The hood of our rover holds electronics behind thin metal panels that the sun heats and the night cools. Line the inside of a side panel to slow this down.

The panel is flat. Heights count up its slope from its base line, lengths from a middle mark on that line. It reaches 279 mm both ways at the base. At the top, 229 mm up, it reaches 181 mm to the front and 154 mm to the rear.

- Corner rails lie along both sloping edges, covering about 25 mm. Their feet take the lowest 21 mm.
- Camera screws and their lead begin 184 mm up.
- Two solar leads come through 5 mm holes, 86 mm up, 190.6 mm to the front and 180.4 mm to the rear.

There is no load but its own weight. Air inside is dry, 0 to 30 °C outside. Four a year, and the same piece should do for left and right.

Heat passes a bare panel by radiation as well as through the air, so the lining is a 5 mm foam with a metallised film on both faces. It is cut flat by laser and glued to the panel; at this size it needs no fastener.

The outline follows the free area. It starts 22 mm up, above the rails' feet, and stops at 168 mm, below the camera's screws. Its ends keep 28 mm from the panel's sloping edges, beside the rails. That makes a trapezium 480 mm long at the bottom and 338 mm at the top, about 0.06 m². At 0.04 W/mK, 5 mm of foam passes about 0.5 W per kelvin over that area.

Corners have a 4 mm radius, so that they don't lift. Two 5 mm holes line up with those for the solar leads. With film on both faces and plain holes, the piece can be turned over for the other side.

CAD program (build123d, mm):

```python
"""Side blanket."""

from math import atan, cos, degrees, radians
from build123d import *

SHELF_Z = 284
BASE_HALF_W = 235
BASE_HALF_L = 279
DECK_Z = 500
DECK_HALF_W = 160
DECK_FRONT = -181
DECK_REAR = 154
RISE = DECK_Z - SHELF_Z
FACES = {"front": ((0, -1, 0), BASE_HALF_L, -DECK_FRONT), "rear": ((0, 1, 0), BASE_HALF_L, DECK_REAR),
         "left": ((1, 0, 0), BASE_HALF_W, DECK_HALF_W), "right": ((-1, 0, 0), BASE_HALF_W, DECK_HALF_W)}
LEAN = {face: degrees(atan((base - top) / RISE)) for face, (_, base, top) in FACES.items()}
SLANT = {face: RISE / cos(radians(lean)) for face, lean in LEAN.items()}
CELL = 55
CELL_LEAD_HOLE = 5
CELL_PAD_AT = 7
SIDE_ROWS, SIDE_ROWS_FROM, END_ROWS, END_ROWS_FROM, END_TOP_ROW = (9, 8, 7), 3.5, (9, 7, 7, 6), -64, (-2, -1, 2)
SIDE_STRING = [(1, 0, 0), (0, 0, 1), (1, 1, 1), (2, 0, 6), (1, 6, 2), (0, 2, 8), (1, 7, 7)]
END_STRING = [(2, 0, 0), (1, 0, 0), (0, 0, 8), (1, 6, 1), (2, 1, 1), (3, 0, 0), (4, 0, 1), (3, 1, 2), (2, 2, 3), (3, 3, 3), (2, 4, 5), (3, 4, 4), (4, 2, 2), (3, 5, 5), (2, 6, 6)]
BLANKET_T, BLANKET_FROM, BLANKET_TO, BLANKET_INSET = 5, 22, 168, 28
CUT = Mode.SUBTRACT


def shape_of(corners):
    """A face through corners, counter-clockwise; a third number rounds that corner."""
    if sum(a[0] * b[1] - b[0] * a[1] for a, b in zip(corners, [*corners[1:], corners[0]])) < 0:
        corners = corners[::-1]
    with BuildSketch() as sketch:
        Polygon(*[c[:2] for c in corners], align=None)
        for corner in corners:
            if len(corner) == 3:
                fillet(sketch.vertices().sort_by_distance(corner[:2])[0], corner[2])
    return sketch.sketch


def side_edge(end, s):
    """Where a side panel's face meets that end's, s up the slope; the front is positive."""
    _, base, top = FACES[end]
    return (base + (top - base) * s / SLANT["right"]) * (1 if end == "front" else -1)


def end_edge(end, s):
    return BASE_HALF_W + (DECK_HALF_W - BASE_HALF_W) * s / SLANT[end]


def cell_rows(panel):
    if panel == "side":
        heights = [SIDE_ROWS_FROM + CELL * (k + 0.5) for k in range(len(SIDE_ROWS))]
        return [[((side_edge("front", s) + side_edge("rear", s)) / 2 + CELL * (i - (n - 1) / 2), s) for i in range(n)] for n, s in zip(SIDE_ROWS, heights)]
    rows = [[i - (n - 1) / 2 for i in range(n)] for n in END_ROWS] + [END_TOP_ROW]
    return [[(CELL * i, END_ROWS_FROM + CELL * (k + 0.5)) for i in row] for k, row in enumerate(rows)]


def cell_string(panel):
    rows, cells = cell_rows(panel), []
    for row, first, last in SIDE_STRING if panel == "side" else END_STRING:
        step = 1 if last >= first else -1
        cells += [rows[row][i] for i in range(first, last + step, step)]
    return cells


def string_pads(panel):
    """Each cell's two pads in the current's order; a cell is laid the way round that the string runs"""
    cells, pads = cell_string(panel), []
    for before, (u, s), after in zip(cells[:1] + cells, cells, cells[1:] + cells[-1:]):
        reach = CELL_PAD_AT if after[0] >= before[0] else -CELL_PAD_AT
        pads += [(u - reach, s), (u + reach, s)]
    return pads


def string_ends(panel):
    """The two pads under which a panel's leads pass in, potted in their holes with silicone"""
    pads = string_pads(panel)
    return [pads[0], pads[-1]]


panel = "side"

edges = [((side_edge("rear", s), side_edge("front", s)) if panel == "side" else (-end_edge(panel, s), end_edge(panel, s)), s) for s in (BLANKET_FROM, BLANKET_TO)]
with BuildPart() as sheet:
    with BuildSketch():
        add(shape_of([(left + BLANKET_INSET, s, 4) for (left, _), s in edges[::-1]] + [(right - BLANKET_INSET, s, 4) for (_, right), s in edges]))
        with Locations(*string_ends(panel)):
            Circle(CELL_LEAD_HOLE / 2, mode=CUT)
    extrude(amount=-BLANKET_T)

result = sheet.part
```
